- Carries one end of a steel bumper bar on the base plate of an indoor robot.
- Datum: the centre of the bar's end face, projected down to the plate's top.
- The bar is 19.05 mm square with 2.4 mm corner radii. Its axis is level, 16 mm up; it arrives from the negative side.
- The plate is 3.04 mm thick, with two 5.5 mm holes 6 mm beyond the bar's end and 6.5 mm to either side of its axis. M5 screws come up from below and reach 9 mm above the plate.
- A painted shell runs alongside, at least 14 mm from the bar's axis.
- A scanner looks over it from 31 mm up.
- Worst push: 250 N, level, across the bar.
- 400 a year.

A closed square socket beside two blind screw holes is awkward to mill, and 400 a year don't pay for a mould. Printed in black PA12 powder, it needs no paint.

The block is 38 mm long, 26 wide and 30 high: at least 1 mm clear of the shell and of the scanner's view. The socket is 14 mm deep and 19.85 mm square, so 0.4 mm of glue surrounds the bar. About 3 mm of wall remains beside it, 4 above and 6 below.

The bar stops against solid material, in which the screws sit. Two 6 mm holes, 12.5 mm deep, take threaded inserts, since screws cut straight into nylon wouldn't last. 3 mm is left between them and the socket.

250 N at 16 mm height tips the block over its edge and pulls the farther screw with 4,000 x 19.5 / (19.5² + 6.5²) = 185 N. The top and upright edges are chamfered by 1 mm.

The part in build123d (millimetres):

```python
"""Bumper block."""

from build123d import *

ENDS = SIDES = (-1, 1)
SKIRT_Z = 205
BAR = 19.05
BAR_WALL = 1.2
BAR_Z = 221
BLOCK = (38, 26, 30)  # long, wide, high
BLOCK_BACK = 24
BLOCK_BOLT = (6, 6.5)
BLOCK_INSERT = (6, 9.5)
SOCKET_PLAY = 0.8
ON_FLOOR = (Align.CENTER, Align.CENTER, Align.MIN)


def both(points):
    """Each point and its twin across the middle."""
    return [(x, side * y) for x, y in points for side in SIDES]


def block_bolts():
    return both([BLOCK_BOLT])


length, width, height = BLOCK
with BuildPart() as block:
    with Locations((BLOCK_BACK, 0)):
        Box(length, width, height, align=(Align.MAX, Align.CENTER, Align.MIN))
    chamfer(block.edges().group_by(Axis.Z)[-1] + block.edges().filter_by(Axis.Z), 1)
    with BuildSketch(Plane.YZ):  # socket for the bar's end
        with Locations((0, BAR_Z - SKIRT_Z)):
            RectangleRounded(BAR + SOCKET_PLAY, BAR + SOCKET_PLAY, 2 * BAR_WALL)
    extrude(amount=-length, mode=Mode.SUBTRACT)
    with Locations(*block_bolts()):
        Cylinder(BLOCK_INSERT[0] / 2, BLOCK_INSERT[1] + 3, align=ON_FLOOR, mode=Mode.SUBTRACT)

result = block.part
```
